A pull on a motor's leads must never reach its winding. This holder stands on the stator's end and takes the three lead splices. One a motor, 500 a year.

Heights are from the stator's end face, angles counter-clockwise about the motor's axis, seen from above. Inside the winding's slots that face is a flat ring from radius 36.5 to 42 mm, and the holder is glued to it. The splices are 3 mm across and 5 mm long. They stand upright at radius 39.4 mm, at 61°, 67° and 73°, from height 2.15. Below them the winding's wires, 0.9 mm thick, run off toward 45°, outward at about 68°, and toward 85°. Two thermistor leads of 0.6 mm, 0.8 mm apart, come in from outside at 55° and turn upward at the same radius.

The housing floor, from height 4.05 to 7.35, has a slot for it, 6 mm wide, along the same radius from 55° to 73°, with round ends centred there. A circuit board lies at height 8.55. Above the slot it has an opening 19.5 mm wide, from radius 35.2 mm out to its edge, and the leads rise through that.

It has curved walls, deep pockets and thin feet, at 500 a year. Sintered PA12 gives that shape without a mould, and it insulates.

- The body is a curved bar 5.4 mm wide, which leaves 0.3 mm all round in the housing's slot. It runs from height 2.15 to 7.65, so it passes right through the floor and stays 0.9 mm under the board.
- Three pockets of 3.2 mm leave 0.1 mm round each splice for the potting. Sintering holds only about 0.3 mm, and small holes come out tight, so a 3.2 mm drill is run through each pocket. The walls between them are 0.9 mm, those beside them 1.1 mm.
- A 2 mm hole at 55° passes both thermistor leads, which are 1.4 mm across together.
- Two curved feet, 1 mm wide, carry the body on the stator. The inner one runs from 61° to 73°, the outer one from 58° to 64°. The gaps between them let the wires out below and the thermistor leads in.
- The housing's slot doesn't stop an upward pull; only glue does. Under the feet there is 13.7 mm² of it. The stator's end is PET, which glue grips poorly: at 2 N/mm² that holds 27 N, and a hand can pull harder. So the feet alone don't meet the first need, and the space under the body must be filled with the potting resin too, round the wires. That brings the bond to about 60 mm², or 120 N at the same stress. A pull on the leads of a first stator has yet to prove it.
- The top edge is chamfered by 0.3 mm, to find the slot when the stator is lowered in.

The part in FreeCAD (millimetres):

```python
"""Lead bush. z = 0 is the motor's output face; the stator's end face is at YOKE_Z, 32.35 mm above it."""

import FreeCAD as App
import Part
from FreeCAD import Vector
from math import cos, radians, sin

EDGE = 0.3
SLOTS = 36
SHEET, SHEETS = 0.35, 71  # a sheet more or less evens out the strip's thickness
STACK = SHEET * SHEETS
STACK_Z = 7
INSULATOR = 0.5
STACK_END = STACK_Z + STACK
YOKE_Z = STACK_END + INSULATOR
PHASES = "UVW"
NTC_TOOTH = 5
LEAD_R = 39.4
LEAD_STEP = 6
SPLICE_D = 3
SPLICE_Z = 34.5
BUSH_WIDTH = 5.4
BUSH_END = 40
BUSH_FOOT = 1
NTC_WAY = 2
POCKET_PLAY = 0.1
TOOTH_ANGLES = [(k + 0.5) * 360 / SLOTS for k in range(SLOTS)]
LEAD_FROM, LEAD_SPAN = TOOTH_ANGLES[NTC_TOOTH], len(PHASES) * LEAD_STEP
SPLICE_ANGLES = {phase: LEAD_FROM + (k + 1) * LEAD_STEP for k, phase in enumerate(PHASES)}


def polar(r, angle, z=0):
    return Vector(r * cos(radians(angle)), r * sin(radians(angle)), z)


def arc_slot(r, start, span, width):
    end, up = start + span, Vector(0, 0, 1)
    return Part.Face(Part.Wire([
        Part.makeCircle(r + width / 2, Vector(0, 0, 0), up, start, end),
        Part.makeCircle(width / 2, polar(r, end), up, end, end + 180),
        Part.makeCircle(r - width / 2, Vector(0, 0, 0), up, start, end),
        Part.makeCircle(width / 2, polar(r, start), up, start + 180, start + 360),
    ]))


# It stands on the stator and reaches through the base's floor. The splices are potted in it, so no pull on a lead reaches the winding
body, side = arc_slot(LEAD_R, LEAD_FROM, LEAD_SPAN, BUSH_WIDTH), (BUSH_WIDTH - BUSH_FOOT) / 2
feet = [arc_slot(LEAD_R - side, LEAD_FROM + LEAD_STEP, LEAD_SPAN - LEAD_STEP, BUSH_FOOT), arc_slot(LEAD_R + side - EDGE, LEAD_FROM + LEAD_STEP / 2, LEAD_STEP, BUSH_FOOT)]

height = BUSH_END - SPLICE_Z
bush = body.translated(Vector(0, 0, SPLICE_Z)).extrude(Vector(0, 0, height))
bush = bush.makeChamfer(EDGE, [e for e in bush.Edges if e.CenterOfMass.z > BUSH_END - 0.01])

holes = [Part.makeCylinder(SPLICE_D / 2 + POCKET_PLAY, height + 2, polar(LEAD_R, a, SPLICE_Z - 1)) for a in SPLICE_ANGLES.values()]
holes.append(Part.makeCylinder(NTC_WAY / 2, height + 2, polar(LEAD_R, LEAD_FROM, SPLICE_Z - 1)))
bush = bush.cut(holes)

bush = bush.fuse([foot.translated(Vector(0, 0, YOKE_Z)).extrude(Vector(0, 0, SPLICE_Z - YOKE_Z)) for foot in feet])

result = bush.removeSplitter()
Part.show(result)
```
